Design the hinge piece for a small flap that covers the gauges on a machine's front. One sits at each end of the flap, and both ends use the same piece. Sizes are from the pivot's axis, y to the rear and z up.

- Flap: steel sheet 451 × 182 × 1.5 mm with a window of 304 × 122 mm, about 0.5 kg. Its back is at y −6, its lower edge at z −12.
- The panel around it lies in the same plane, with a 3 mm gap all round.
- A fixed lug stands beside each end, its face 3 mm outside the flap's side edge. Two 5 mm pins stick out 6 mm from it: the pivot, and a stop at y 13.3, z 21.0.
- The flap swings forward and down by hand. It must stop at 120°, since at about 127° it would hit the panel's edge.
- A frame post stands at y 27.5.
- Yearly need: 400.

Pivot, stop and stiffener are one flat profile, so the eye is laser-cut from 6 mm plate in the flap's soft steel, which at this thickness is sold hot-rolled, as DD11. It is welded to the flap's back and powder coated with it. A 5.2 mm drill is then run through the pivot hole, since powder 0.06 to 0.08 mm thick on its wall would take up to 0.16 mm of the 0.2 mm play. The 6 mm thickness uses nearly the whole length of the pin.

The 5.2 mm hole turns freely on the 5 mm pivot. Below it a tail reaches to z −25. Its back face, at y 9, meets the stop pin when the flap has turned 120°. With the flap shut, the same face passes 1.8 mm in front of that pin. The tail's rounded corner swings at 26 mm radius, which clears the post by 1.5 mm, so the tail could hardly be longer.

The tail's front is stepped back 3 mm from the panel that it hangs behind. Upward the eye runs on to z 158 as a rib, 15 mm deep at the pivot and 8 mm at the top, and stiffens the thin sheet along its side.

The model, in CadQuery:

```python
"""Flap eye."""

import cadquery as cq

SHEET = 1.5
FLAP_Z = (631, 813)
FLAP_PIVOT = (7.5, 643)
FLAP_EYE, FLAP_TAIL = 9, 22  # from the pivot: the back of the eye, and where its tail meets the stop pin
DRIVE_PIN = (5, 12)

front, foot = SHEET - FLAP_PIVOT[0], FLAP_Z[0] - FLAP_PIVOT[1]
eye = (
    cq.Workplane("YZ")
    .polyline([
        (front, foot),
        (front + 3, foot - 2),
        (front + 3, -FLAP_TAIL - 3),
        (FLAP_EYE, -FLAP_TAIL - 3),
        (FLAP_EYE, 30),
        (2, 158),
        (front, 158),
    ])
    .close()
    .moveTo(0, 0)
    .circle((DRIVE_PIN[0] + 0.2) / 2)
    .extrude(3, both=True)
)
eye = eye.edges("|X").edges("<Z").fillet(2)
eye = eye.edges("|X").edges(">Z").edges(">Y").fillet(3)

result = eye
```
